Needed: the lower half of the socket that takes a removable drone arm, 900 a year. Datum: the arm's axis at the socket's middle, x outward, z up.

- The upper half lies on it at z = 0. It has sliding holes for 3 mm dowels at (0, ±16) and M3 threads at x = ±14, y = ±16, for screws that come from below.
- Below, at z = −15, is a 2 mm plate with a round-ended slot, 32.1 mm along x and 10.1 mm wide, centred on the datum. The socket takes its place and direction from this slot.
- The arm's journal, 25.4 mm in diameter, slides in from outside and stops at x = −17.
- Its underside has a 3.06 mm wide slot, open at the inner end and 7 mm long, through a 2.7 mm wall. The arm must go home only when upright.
- Motor leads pass inwards through at least 18 mm.
- Bending up to 13 N m; outdoor use.
- Room in plan: 42 × 42 mm.

Two things have to be located here: the socket in its plate, and the arm in the socket. Both are done in one milled block of aluminium 6061-T6, anodised.

A 32 × 10 mm pilot on the underside fits the plate's slot with 0.1 mm of play. It is 3 mm high, so it passes right through the plate. That height also serves the key: a 3 × 8 mm pin at x = −12.5 gets 5.25 mm of metal to grip, where the 2.25 mm floor alone would hold it poorly. The pin stands 2.75 mm into the seat and fills the journal's slot.

The dowel holes are 2.98 mm for a press fit, and go through the 5 mm left above the flank pockets. The seat is 25.5 mm in diameter and ends at a 2 mm wall with a 20 mm opening. The screw holes clear M3 at 3.2 mm, so the screws clamp the halves face to face.

The model, in build123d:

```python
"""Lower root clamp."""

from build123d import *

BAY = 30  # between the centre plates
M3_CLEAR = 3.2
MOUTH_D = 3.6  # the countersunk lead-in of a screw's hole in metal
ROOT_SCREWS_ALONG, CLAMP_SCREWS_ACROSS = 28, 32
ROOT_L, ROOT_W, ROOT_CORNER_R, SEAM_CHAMFER = 38, 38, 2, 0.3
ROOT_SEAT_D, ROOT_SEAT_L, WIRE_WAY_D, LEAD_IN = 25.5, 36, 20, 0.5
POCKET_L, POCKET_Y, POCKET_DEPTH, POCKET_R = 21, 13, 10, 3.5  # lighten both flanks of each half
PILOT = (32, 10)
PILOT_H = 3
PILOT_CHAMFER = 0.3
DOWEL_L = 8
DOWEL_CHAMFER = 0.3
DOWEL_PRESS_D = 2.98
KEY_X = -12.5  # from the socket's middle
DOWELS = [(0, k * CLAMP_SCREWS_ACROSS / 2) for k in (-1, 1)]


def four(x, y):
    return [(x, y), (-x, y), (-x, -y), (x, -y)]


CLAMP_SCREWS = four(ROOT_SCREWS_ALONG / 2, CLAMP_SCREWS_ACROSS / 2)


def pilot_outline(play=0):
    """A lower root clamp's pilot; with play, its slot in the bottom plate."""
    with BuildSketch() as outline:
        SlotOverall(PILOT[0] + play, PILOT[1] + play)
    return outline.sketch


def root_outline():
    with BuildSketch() as outline:
        RectangleRounded(ROOT_L, ROOT_W, ROOT_CORNER_R)
    return outline.sketch


def flank_pocket():
    """It is open to the flank."""
    with BuildSketch() as pocket:
        with Locations((0, POCKET_Y)):
            RectangleRounded(POCKET_L, 4 * POCKET_R, POCKET_R, align=(Align.CENTER, Align.MIN))
    return pocket.sketch


def root_half(screw_hole_d, dowel_hole_d):
    """Half a root clamp over the tube's axis, x outward, with the face for its centre plate on top."""
    with BuildPart() as half:
        extrude(root_outline(), BAY / 2)
        chamfer(half.edges().group_by(Axis.Z)[0], SEAM_CHAMFER)
        with BuildSketch(Plane.XY.offset(BAY / 2)):
            with PolarLocations(0, 2):
                add(flank_pocket())
        extrude(amount=-POCKET_DEPTH, mode=Mode.SUBTRACT)
        with Locations(Plane.YZ.offset(ROOT_L / 2)):
            CounterSinkHole(ROOT_SEAT_D / 2, ROOT_SEAT_D / 2 + LEAD_IN, ROOT_SEAT_L, 90)
            Hole(WIRE_WAY_D / 2, ROOT_L)
        with Locations(Plane.XY.offset(BAY / 2), Plane.XY.reverse()), Locations(*CLAMP_SCREWS):
            CounterSinkHole(screw_hole_d / 2, MOUTH_D / 2, BAY / 2, 90)
        with Locations(Plane.XY.reverse()), Locations(*DOWELS):
            CounterSinkHole(dowel_hole_d / 2, dowel_hole_d / 2 + DOWEL_CHAMFER, BAY / 2, 90)
    return half.part


with BuildPart() as clamp:
    add(root_half(M3_CLEAR, DOWEL_PRESS_D))
    with BuildSketch(Plane.XY.offset(BAY / 2)):
        add(pilot_outline())
    extrude(amount=PILOT_H)
    chamfer(clamp.edges().group_by(Axis.Z)[-1], PILOT_CHAMFER)
    with Locations((KEY_X, 0, BAY / 2 + PILOT_H)):
        CounterSinkHole(DOWEL_PRESS_D / 2, DOWEL_PRESS_D / 2 + DOWEL_CHAMFER, DOWEL_L, 90)

result = clamp.part
```
